- Tilting body of a rotary table: carries platter and worm drive, 0 to 91°.
- Datum: crossing of tilt axis (x, right) and platter axis (z, up); y rear.
- Platter: 200 mm, underside z = 30; journal 67.96 mm to z = -52.5; 90 mm retaining plate beneath.
- Worm wheel: 163 mm across at z = 4; drum 148 mm, to z = -41.
- Worm sleeve: 41.96 mm, 96.2 mm behind the platter axis at z = 1.5, turned 8° rearward from x; flange from 117 mm along.
- Sleeve lock: 20 mm upright cotter, 95 mm along and 19 mm behind the sleeve's axis, drawn up from below by an M6 screw from above. A 4 mm pin in the face under the flange, 26 mm from the sleeve's axis, limits its swing.
- Trunnions at x = ±106: spigots 29.98 × 4 mm, three M5 screws on a 43 mm circle; left, an 8 mm dowel.
- Platter clamp from the rear at z = -31: 14 mm shoe, M16 screw.
- Tilt lock pinches a rim of 77 mm radius, 13 mm thick, at the left face.
- Stops: bolt at y = 122, z = -45; 8 mm pin at 55 mm radius, left.
- 125 kg level, 60 kg upright; coolant.
- 600 yearly.

Everything that must stay in line sits in one grey iron sand casting, with 1° draft and 3 mm of stock, finished by milling and boring.

A round well of 84 mm radius takes the worm wheel, with a 7 mm floor and a drain. In its middle stands an 88 mm boss, bored 68 mm for the journal; past its oil funnel the bearing is 70 mm long. The well's rim is the platter's seat, about 13 mm wide, with an oil groove.

The block behind the well holds the 42 mm sleeve bore, the clamp's bore and thread, and the pad for the level stop.

On the left the lock's rim is cast on. Its back is milled true from 66 mm radius outward, where the shoe hooks over. A curved groove 6 mm deep in the left face meets the pin just past upright. Both side faces have 30 mm recesses for the trunnion spigots.

The model, in FreeCAD:

```python
"""Housing."""

import FreeCAD as App
import Part
from FreeCAD import Vector
from math import asin, cos, degrees, radians, sin, sqrt, tan

DRAFT, STOCK = 1, 3  # castings
EDGE = 0.5
LEAD_IN = 1  # chamfer at the mouth of a casting's bore
PITCH = {4: 0.7, 5: 0.8, 6: 1, 8: 1.25, 10: 1.5, 12: 1.75, 16: 2}  # ISO coarse threads
CORE = {4: 3.3, 5: 4.2, 6: 5, 8: 6.8, 10: 8.5, 12: 10.2, 16: 14}
CLEAR = {4: 4.5, 5: 5.5, 6: 6.6, 8: 9, 10: 11, 12: 13}
JOINT_X = -106
OILER_D = 6
OILER_L = 6
OILWAY_D = 3
PIN_D = 2
PIN_L = 4
PIN_IN = 3.5
MESH_PLATE = (33, 8)
SPIGOT_D = 30
SPIGOT_L = 4
CHEEK_X = -JOINT_X - 0.05  # the housing's two faces
TRUNNION_PCD = 43
DOWEL_D = 8
DOWEL_IN = 12
SECTOR_R, SECTOR_IN, SECTOR_TRACK, TRACK_W = 77, -93, 66, 4.5
STOP_R, STOP_DEPTH, PAST_LEVEL, PAST_UPRIGHT = 55, 6, 3, 1  # both ends leave room to set the angle
BOWL_R, TOP, BELLY, BOTTOM, SEAT_Z = 105.5, 29, -28, -51, 30
WELL_R, WELL_FLOOR, BOSS_D, BOSS_TOP, BOSS_END = 84, -44, 88, 22, -53
BLOCK_LEFT, BLOCK_REAR, BLOCK_RIGHT, LUG_W, LUG_CORNER = -73, 131, 103, 66, (98, -61)
SKEW = 8  # the worm's axis against the tilt axis
NOSE, NOSE_FRONT, NOSE_REAR = 117, -30, 32.5  # the face at the handwheel, along and across the worm
CLAMP_Z, CLAMP_FACE, STOP_PAD_Z = -31, 127.5, -45
POINTER_ANGLE = 45
POINTER_KNOB_R = 110
POINTER_W = 19
POINTER_L = 18
OIL_RING_R, OIL_RING_DEPTH, OIL_CUP, OIL_AT, MESH_OILER, SUMP_AT = 92, 1, 9, 58, (-17, 12), (0, -72)
PLATTER_D = 200
JOURNAL_D = 68
WHEEL_M = 1.75
WHEEL_TEETH = 90
WHEEL_Z = 4
WORM_D = 31.5
CENTRES = (WHEEL_M * WHEEL_TEETH + WORM_D) / 2
WORM_HALF = 18
SLEEVE_D = 42
THROW = 3
THROW_ANGLE = 125
FLANGE_R = 26
LIMIT_ANGLE = -45
LIMIT_D = 4
COTTER_AT = 95
COTTER_OFFSET = 19
COTTER_SEAT = 26
COTTER_WASHER_D = 17
COTTER_D = 20
COTTER_TOP = -6
COTTER_ROOM = 2
COTTER_BOSS = 46
PLUNGER_D = 14
PLUNGER_END = 100
GUIDE_AT = 94
GUIDE_DEPTH = 3
GUIDE_L = 16
CLAMP_THREAD = 16
HUB_D = 26
REST_R = 20
REST_FLOOR = 119
LEVER_ANGLE = 25
LEVER_ROOT_D = 10
X, Y, Z = Vector(1, 0, 0), Vector(0, 1, 0), Vector(0, 0, 1)
SLOPE = tan(radians(DRAFT))


def polar(r, angle, about=(0, 0)):
    return about[0] + r * cos(radians(angle)), about[1] + r * sin(radians(angle))


def ring_of(circle, count, start=0):
    return [polar(circle / 2, start + k * 360 / count) for k in range(count)]


def pos(x, y, z=0):
    return App.Placement(Vector(x, y, z), App.Rotation())


def rot(axis, angle):
    return App.Placement(Vector(0, 0, 0), App.Rotation(axis, angle))


def facing(origin, z_dir, x_dir):
    return App.Placement(Vector(*origin), App.Rotation(x_dir, z_dir.cross(x_dir), z_dir, "ZXY"))


def left(x):
    """A face that looks to -x; its own x runs to the front, its y upward."""
    return facing((x, 0, 0), Vector(-1, 0, 0), Vector(0, -1, 0))


def right(x):
    return facing((x, 0, 0), X, Y)


def pins_of(plate):
    return [(side * (plate[0] / 2 - PIN_IN), 0) for side in (-1, 1)]


TRUNNION_SCREWS, TRUNNION_DOWEL = ring_of(TRUNNION_PCD, 3, 90), (0, -TRUNNION_PCD / 2)
WORM_LINE = rot(Z, SKEW) * right(0) * pos(CENTRES, WHEEL_Z)
BORE_AT = polar(THROW, THROW_ANGLE)
SLEEVE_LINE = WORM_LINE * pos(-BORE_AT[0], -BORE_AT[1])
COTTER_LINE = SLEEVE_LINE * pos(COTTER_OFFSET, 0, COTTER_AT) * rot(X, -90)
HEAD_OILERS = [facing((MESH_OILER[0], BLOCK_REAR - 1, MESH_OILER[1]), Y, X), WORM_LINE * right(NOSE_REAR - 1.5) * pos(0, OIL_AT)]
SUMP_PLACE = pos(*SUMP_AT, BOTTOM) * rot(X, 180)
CLAMP_LINE = facing((0, 0, CLAMP_Z), Y, Z)
GUIDE_PLACE = left(GUIDE_DEPTH - PLUNGER_D / 2) * pos(0, GUIDE_AT)  # on the clamp's line
REST_PLACE = CLAMP_LINE * pos(*polar(REST_R, LEVER_ANGLE + degrees(asin((LEVER_ROOT_D + DOWEL_D) / 2 / REST_R))), REST_FLOOR)
POINTER_PLACE = rot(Z, POINTER_ANGLE) * pos(POINTER_KNOB_R, 0, SEAT_Z)
MESH_PLACE = rot(Z, SKEW) * pos(107, 93, TOP) * rot(Z, 90)


def hole(place, d, depth, above=0):
    """A plain hole down from a place."""
    return Part.makeCylinder(d / 2, depth + above, Vector(0, 0, -depth)).transformed(place.toMatrix())


def lead_in(place, d, size=LEAD_IN):
    return Part.makeCone(d / 2, d / 2 + size, size, Vector(0, 0, -size)).transformed(place.toMatrix())


def oilway(place, depth):
    """A ball oiler's seat, and the way on from it."""
    return [hole(place, OILER_D, OILER_L, above=2), hole(place, OILWAY_D, depth)]


def tapped(place, d, depth):
    """A blind ISO thread, drilled three pitches deeper."""
    return [hole(place, d, depth), hole(place, CORE[d], depth + 3 * PITCH[d])]


def ring(outer, inner, length, base, axis):
    return Part.makeCylinder(outer, length, base, axis).cut(Part.makeCylinder(inner, length, base, axis))


def by_worm(across, along):
    """A point of the housing's plan, measured from the worm's mesh."""
    point = WORM_LINE.multVec(Vector(across, 0, along))
    return point.x, point.y


def outline(corners, z=0, inset=0, circle=0):
    """A closed wire through corners (x, y, radius), counter-clockwise if inset.

    With a circle, its arc about the origin runs from the last corner to the first.
    """
    points = [Vector(corner[0], corner[1], z) for corner in corners]
    last = len(corners) - 1
    bends = []
    for k, corner in enumerate(corners):
        point = points[k]
        u = (point - points[k - 1]).normalize()
        v = (points[(k + 1) % len(points)] - point).normalize()
        if circle and k == 0:
            u = v
        if circle and k == last:
            v = u
        turn, ahead = u.x * v.y - u.y * v.x, u.dot(v)
        point = point + Vector(-u.y - v.y, u.x + v.x, 0) * (inset / (1 + ahead))
        r = corner[2] if len(corner) > 2 else 0
        if r:
            r = r - inset if turn > 0 else r + inset
            reach = r * abs(turn) / (1 + ahead)
            middle = point + (v - u).normalize() * (r * (sqrt(2 / (1 + ahead)) - 1))
            bends.append((point - u * reach, middle, point + v * reach))
        else:
            bends.append((point, None, point))
    edges = []
    for k, (start, middle, end) in enumerate(bends):
        if middle is not None:
            edges.append(Part.Arc(start, middle, end).toShape())
        following = bends[(k + 1) % len(bends)][0]
        if circle and k == last:
            edges.append(Part.Arc(end, Vector(inset - circle, 0, z), following).toShape())
        elif end.distanceToPoint(following) > 1e-6:
            edges.append(Part.LineSegment(end, following).toShape())
    return Part.Wire(edges[3:] + edges[:3])  # starts well clear of the circle


def rectangle(x0, y0, x1, y1, r=0):
    return [(x0, y0, r), (x1, y0, r), (x1, y1, r), (x0, y1, r)]


def blend(circle, level, r):
    """Where a fillet from the line y = level touches a circle, and the corner it rounds."""
    x, y = sqrt((circle + r) ** 2 - (level + r) ** 2), level + r
    x, y = x * circle / (circle + r), y * circle / (circle + r)
    return (x, y), ((circle ** 2 - level * y) / x, level)


def drafted(corners, z, height, draft=DRAFT, circle=0):
    """A solid that draws in from its outline at z."""
    inset = abs(height) * tan(radians(draft))
    return Part.makeLoft([outline(corners, z, 0, circle), outline(corners, z + height, inset, circle)], True, True)


def turned(corners):
    """A solid of revolution about z, from corners (radius, z, fillet)."""
    face = Part.Face(outline(corners))
    return face.revolve(Vector(0, 0, 0), Y, 360).transformed(rot(X, 90).toMatrix())


def housing_casting():
    nose, cheek, kink = NOSE + STOCK + 1, CHEEK_X + STOCK + 1, (20, BLOCK_REAR)
    lug_touch, lug_root = blend(BOWL_R, -LUG_CORNER[1], 8)
    block_touch, block_root = blend(BOWL_R, -BLOCK_LEFT, 22)
    plan = [
        (lug_touch[0], -lug_touch[1]),
        (lug_root[0], -lug_root[1], 8),
        (*LUG_CORNER, 8),
        (cheek, -LUG_W / 2),
        (cheek, LUG_W / 2),
        (BLOCK_RIGHT, LUG_W / 2, 4),
        (BLOCK_RIGHT, 66, 4),
        by_worm(NOSE_FRONT, nose),
        by_worm(NOSE_REAR, nose),
        (*kink, 22),
        (BLOCK_LEFT, BLOCK_REAR, 22),
        (-block_root[1], block_root[0], 22),
        (-block_touch[1], block_touch[0]),
    ]
    casting = drafted(plan, TOP, BELLY - TOP, circle=BOWL_R)
    casting = casting.makeFillet(6, min(casting.Faces, key=lambda f: f.CenterOfMass.z).Edges)
    casting = casting.makeFillet(2, max(casting.Faces, key=lambda f: f.CenterOfMass.z).Edges)

    # floor and the pad for the retaining plate
    under = turned([(0, BELLY), (95, BELLY), (85, BOTTOM, 8), (BOSS_D / 2 + 6, BOTTOM), (BOSS_D / 2 + 3, BOSS_END - STOCK), (0, BOSS_END - STOCK)])

    # boss for the clamp and the level stop
    clamp_boss = drafted(rectangle(-19, 2 * 105 - BLOCK_REAR + 1, 19, BLOCK_REAR - 1, 5), 0, STOP_PAD_Z - 2)

    # boss that takes the cotter's side thrust
    x, y = COTTER_LINE.Base.x, COTTER_LINE.Base.y
    boss_r = COTTER_BOSS / 2 - BELLY * SLOPE
    cotter_boss = Part.makeCone(COTTER_BOSS / 2, boss_r, -BELLY, Vector(x, y, BELLY))
    cotter_cap = Part.makeCone(boss_r, COTTER_D / 2, COTTER_D / 2, Vector(x, y, 0))

    # seat, and the pointer's pad
    seat_r, pad_w, pad_end = PLATTER_D / 2 - 1, POINTER_W / 2 + 1, POINTER_KNOB_R - 4 + (POINTER_L + 8) / 2
    touch, root = blend(seat_r, pad_w, 0.01)
    pad = [(touch[0], -touch[1]), (root[0], -root[1], 0.01), (pad_end, -pad_w, 4), (pad_end, pad_w, 4), (*root, 0.01), touch]
    seat = drafted(pad, TOP, SEAT_Z + STOCK - TOP, 5, seat_r).transformed(rot(Z, POINTER_ANGLE).toMatrix())

    for part in (under, clamp_boss, cotter_boss, cotter_cap, sector_blank(), seat):
        casting = casting.fuse(part)

    # the wheel's well round the journal boss
    top = SEAT_Z + STOCK
    well = turned([(0, top), (0, BOSS_TOP), (BOSS_D / 2 - 1, BOSS_TOP), (BOSS_D / 2 + 1, WELL_FLOOR, 3), (WELL_R - 5, WELL_FLOOR, 3), (WELL_R, BELLY + 10), (WELL_R + 1.5, top)])
    core = Part.makeCone(JOURNAL_D / 2 - 5, JOURNAL_D / 2 - STOCK, BOSS_TOP - BOSS_END + STOCK, Vector(0, 0, BOSS_END - STOCK))
    # a funnel that leads the journal in and catches its oil
    funnel = lead_in(pos(0, 0, BOSS_TOP), JOURNAL_D - 2 * STOCK - 2, OIL_CUP)
    return casting.cut(well).cut(core).cut(funnel).removeSplitter()


def sector_blank():
    r = SECTOR_R + STOCK
    x = -CHEEK_X - STOCK - 2
    blank = drafted(rectangle(x, -r - 0.5, SECTOR_IN + STOCK + 1, r + 0.5), TOP, -TOP - r - 2)
    low, high = Vector(0, -r - 1, 0), Vector(0, r + 1, 0)
    rim = Part.Arc(low, Vector(0, 0, -r - 1), high).toShape()
    sides = Part.makePolygon([high, Vector(0, r + 1, TOP + 1), Vector(0, -r - 1, TOP + 1), low])
    return blank.common(Part.Face(Part.Wire([rim] + sides.Edges)).extrude(Vector(-150, 0, 0)))


STOP_ARC = (180 - PAST_UPRIGHT + degrees(0.5 / STOP_R), 270 + PAST_LEVEL)


def stop_slot():
    start, end = STOP_ARC
    half = (DOWEL_D + 1) / 2

    def at(r, angle, *about):
        return Vector(-CHEEK_X, *polar(r, angle, *about))

    outer, inner, middle = STOP_R + half, STOP_R - half, (start + end) / 2
    edges = [
        Part.Arc(at(outer, start), at(outer, middle), at(outer, end)).toShape(),
        Part.Arc(at(outer, end), at(half, end + 90, polar(STOP_R, end)), at(inner, end)).toShape(),
        Part.Arc(at(inner, end), at(inner, middle), at(inner, start)).toShape(),
        Part.Arc(at(inner, start), at(half, start - 90, polar(STOP_R, start)), at(outer, start)).toShape(),
    ]
    return Part.Face(Part.Wire(edges)).extrude(Vector(STOP_DEPTH, 0, 0))


housing = housing_casting()
housing = housing.common(Part.makeBox(400, 400, 200, Vector(-CHEEK_X, -200, SEAT_Z - 200)))

cuts = [
    Part.makeBox(50, 400, 200, Vector(NOSE, -200, -100)).transformed(rot(Z, SKEW).toMatrix()),
    Part.makeBox(10, LUG_W + 40, 80, Vector(CHEEK_X, -LUG_W / 2 - 20, -40)),
]
boss_face = pos(0, 0, BOSS_END) * rot(X, 180)
cuts += [hole(boss_face, BOSS_D + 16, 0, above=5), hole(boss_face, JOURNAL_D, BOSS_TOP - BOSS_END + 1)]

# spreads oil round the seat
cuts.append(ring(OIL_RING_R + OILWAY_D / 2, OIL_RING_R - OILWAY_D / 2, OIL_RING_DEPTH, Vector(0, 0, SEAT_Z - OIL_RING_DEPTH), Z))
for place in HEAD_OILERS:  # to the worm's thread, and to its journal
    cuts += oilway(place, SLEEVE_D / 2)
cuts.append(hole(SUMP_PLACE, 8, WELL_FLOOR - BOTTOM + 1))  # drains the well

# the sector's rim
cuts.append(ring(SECTOR_R + 14, SECTOR_R, CHEEK_X + SECTOR_IN + TRACK_W, Vector(-CHEEK_X, 0, 0), X))
# the lock shoe's track
cuts.append(ring(SECTOR_R + 1, SECTOR_TRACK, TRACK_W, Vector(SECTOR_IN, 0, 0), X))
cuts.append(stop_slot())  # its end stops the tilt just past upright

for place in (left(-CHEEK_X), right(CHEEK_X)):
    cuts.append(hole(place, SPIGOT_D, SPIGOT_L + 0.5))
    cuts.append(hole(place, SPIGOT_D + 1, EDGE))  # clears the spigot's fillet
    for screw in TRUNNION_SCREWS:
        cuts += tapped(place * pos(*screw), 5, 14.5)
cuts.append(hole(left(-CHEEK_X) * pos(*TRUNNION_DOWEL), DOWEL_D, DOWEL_IN + 1))

sleeve_mouth = SLEEVE_LINE * pos(0, 0, NOSE)
cuts.append(hole(sleeve_mouth, SLEEVE_D, NOSE + WORM_HALF + 6))
cuts.append(lead_in(sleeve_mouth, SLEEVE_D))
cuts.append(hole(sleeve_mouth * pos(*polar(FLANGE_R, LIMIT_ANGLE)), LIMIT_D, 10))

cotter_seat = COTTER_LINE * pos(0, 0, COTTER_SEAT)
cuts.append(hole(cotter_seat, COTTER_WASHER_D + 1, 0, above=2))
cuts.append(hole(cotter_seat, CLEAR[6], COTTER_SEAT - COTTER_TOP))
cuts.append(hole(COTTER_LINE * pos(0, 0, COTTER_TOP + COTTER_ROOM), COTTER_D, -BELLY))  # open below

cuts.append(hole(REST_PLACE, DOWEL_D, 0, above=BLOCK_REAR + 1 - REST_FLOOR))
clamp_face = CLAMP_LINE * pos(0, 0, CLAMP_FACE)
cuts.append(hole(clamp_face, HUB_D, 0, above=6))
cuts.append(hole(clamp_face, CLAMP_THREAD, CLAMP_FACE - PLUNGER_END - 3))
cuts.append(hole(clamp_face, PLUNGER_D, CLAMP_FACE - WELL_R + 8))
cuts.append(Part.makeBox(44, 52, 4, Vector(-22, 113 - 26, STOP_PAD_Z - 4)))
cuts.append(hole(CLAMP_LINE * GUIDE_PLACE, 6, 0, above=GUIDE_L))

cuts += tapped(POINTER_PLACE, 5, 9.5)
for pin in pins_of(MESH_PLATE):
    cuts.append(hole(MESH_PLACE * pos(*pin), PIN_D, PIN_L + 0.5))

for tool in cuts:
    housing = housing.cut(tool)

result = housing.removeSplitter()
Part.show(result)
```
